Design the pin that turns a valve's rocking lever. It passes through a 12 mm hole in the lever's tail, which is 18 mm thick, and carries a track roller on each side, with a 12 mm bore and a hub 15 mm wide, tight against the tail. The rollers run in slots of a fork whose outer faces are 36 mm either side of the tail's middle, and nothing may stand out beyond them.

The fork pushes both rollers the same way with up to 9.6 kN in all, square to the pin, for a million strokes. The rollers must come off for service. The pin works in grease in room air at up to 60 °C and is baked at 150 °C. 400 are needed a year.

Each roller puts 4.8 kN on the pin, 16.5 mm from the tail's middle. The pin is loose in the tail, which pushes back along its whole thickness, on average 4.5 mm from the middle on each side. The pin therefore bends most at the middle, with 4.8 x (16.5 - 4.5) = 57.6 N·m, or 57,600 / 169 = 341 MPa. Hardened 42CrMo4 carries this for a million strokes and resists wear under the roller hubs. The pin is turned, hardened and ground.

The diameter is 11.98 mm throughout, so it slides through the tail and both rollers and can be pushed out from either side. In the tail it presses with 9,600 / (18 x 12) = 44 MPa, which needs no bush.

A circlip outside each roller holds the set together. The grooves are 11.5 mm in diameter and 1.1 mm wide, and begin 24 mm from the middle, exactly at the hubs' outer faces. Beyond each groove 1.9 mm of steel backs the clip. The pin is then 54 mm long and ends 9 mm inside the fork's faces. Both ends have 0.5 mm chamfers.

The part in CadQuery (millimetres):

```python
"""Cam pin."""

import cadquery as cq

TAIL_W = 18
AXLE_D = 12
AXLE_PLAY = 0.02
ROLLER_W = 15
CLIP_D, CLIP_SLOT, AXLE_END = 11.5, 1.1, 3  # DIN 471, 12 x 1


def make_ring(outer, inner, height):
    return cq.Workplane("XY").circle(outer / 2).circle(inner / 2).extrude(height)


between = TAIL_W

end = between / 2 + ROLLER_W + AXLE_END
axle = (
    cq.Workplane("XY")
    .cylinder(2 * end, (AXLE_D - AXLE_PLAY) / 2)
    .faces("<Z or >Z")
    .edges()
    .chamfer(0.5)
)
clip_slot = make_ring(AXLE_D, CLIP_D, CLIP_SLOT).translate((0, 0, end - AXLE_END))
axle = axle.cut(clip_slot).cut(clip_slot.mirror("XY"))

result = axle
```
